- Cross wall of a screened case: separates an RF bay behind from electronics in front, and carries two hand drives.
- Datum: centre of the wall's front face; x right, y up. The case inside is 444 wide and 140 high.
- Drives: axes at x -37 and 102, y 2. Each has a 12 mm press-fit bush on its axis, and two pillars 21 mm above and below it with 6 mm spigots, 1.5 long.
- Load: a driver forced to 3 N m pushes one pillar sideways with 143 N.
- M3 screws from outside: cover at x ±55 and ±165, 40 mm ahead; floor at x ±70 and ±190, 10 ahead; sides at y ±35, 10 ahead.
- A partition behind is screwed on at x -115, y ±35.
- The side walls' own flanges leave 408 mm between them at top and bottom.
- A cable plug passes through a 25 mm grommet at x -141, y 20.
- The cable's clip, in front, is held by an M4 clinch stud in a 4 mm hole at x -182.1, y 7.1.
- 200 needed each year.

One sheet can be both screen and bearing plate if it is folded on all four edges. The wall is 2 mm 5052, laser cut and bent forward, away from the RF bay. The case screws run into clinch nuts in these flanges.

The top and bottom flanges are 406 mm long, to pass between those of the sides. The top one reaches 48 mm forward, because the front row of cover screws is 40 mm ahead; the others reach 18 mm. The side flanges are 128 mm high and stop short of the sides' bends.

Bush and spigot seats are reamed after cutting, since they set the drive's alignment. If one spigot takes all 143 N, the bearing stress is 143 / (6 × 1.5) = 16 MPa, so the sheet needs no thickening there. The metal is left bare, so that the joints conduct.

The part in OpenSCAD (millimetres):

```openscad
// Divider. The origin is the centre of the wall's front face; x is right, y back and z up, so the brief's y is z here.

$fn = 96;

PANEL_H = 150;
PANEL_T = 4;
MID = PANEL_H / 2;
C1_X = -37;
C2_X = 102;
AXIS_Z = 77;
T = 2;  // sheet, and its inside bend radius
BEND = 2 * T;
BODY_W = 448;
WALL_H = 140;
ROW_X = [-165, -55, 55, 165];  // cover screws across
ROW_FRONT = 38;
FLANGE = 20;
INSET = 12;
INNER_W = BODY_W - 2 * (FLANGE + 1);
FLANGE_H = WALL_H - 2 * (BEND + T);
DIVIDER_Y = 78;  // walls of the RF bay
PARTITION_X = -105;
CLEAR = 3.4;  // M3
CLINCH_HOLE = 4.2;  // M3
BUSH_D = 12;
PILLAR_Y = 21;
SPIGOT_D = 6;
CLIP_D = 4;  // loom clip
CLIP_REACH = 8;
CLIP_HOLE = 4;
GROMMET_HOLE = 25;
GROMMET_X = -141;
LOOM_Z = 95;
FLOOR_SCREW_X = [-190, -70, 70, 190];
BOARD_CLIP_X = -175;

top = ROW_FRONT - DIVIDER_Y - (FLANGE - INSET);

// Block with rounded corners, from y = -depth up to y = high.
module rounded(width, depth, high, r) {
    offset(r) offset(delta = -r)
        translate([-width / 2, -depth]) square([width, depth + high]);
}

// Sheet folded square: a web of the given span, with legs down to y = left and y = right.
module folded(width, span, left, right) {
    depth = 2 * BEND - min(left, right);
    linear_extrude(width, center = true)
        intersection() {
            difference() {
                rounded(span, depth, T, BEND);
                rounded(span - 2 * T, depth, 0, T);
            }
            union() {
                translate([-span / 2, left]) square([span / 2, T - left]);
                translate([0, right]) square([span / 2, T - right]);
            }
        }
}

module hole(d) {
    cylinder(d = d, h = 2 * PANEL_T, center = true);
}

// Hole through the wall.
module wall_hole(x, z, d) {
    translate([x, 0, z]) rotate([90, 0, 0]) hole(d);
}

difference() {
    union() {
        rotate([0, -90, 0]) folded(INNER_W, WALL_H, T - FLANGE, top);
        folded(FLANGE_H, BODY_W - 2 * T, T - FLANGE, T - FLANGE);
    }

    // cover
    for (x = ROW_X)
        translate([x, ROW_FRONT - DIVIDER_Y, WALL_H / 2]) hole(CLINCH_HOLE);

    // floor
    for (x = FLOOR_SCREW_X)
        translate([x, T - INSET, -WALL_H / 2]) hole(CLINCH_HOLE);

    for (z = [-WALL_H / 4, WALL_H / 4]) {
        // partition
        wall_hole(PARTITION_X + T - INSET, z, CLEAR);

        // sides
        for (s = [-1, 1])
            translate([s * (BODY_W / 2 - T), T - INSET, z])
                rotate([0, 90, 0]) hole(CLINCH_HOLE);
    }

    // capacitor drives and their pillars
    for (x = [C1_X, C2_X]) {
        wall_hole(x, AXIS_Z - MID, BUSH_D);
        for (s = [-1, 1])
            wall_hole(x, AXIS_Z - MID + s * PILLAR_Y, SPIGOT_D);
    }

    // grommet
    wall_hole(GROMMET_X, LOOM_Z - MID, GROMMET_HOLE);

    // board clip
    stud = CLIP_D / 2 + CLIP_REACH;
    wall_hole(BOARD_CLIP_X + stud * cos(135), stud * sin(135), CLIP_HOLE);
}
```
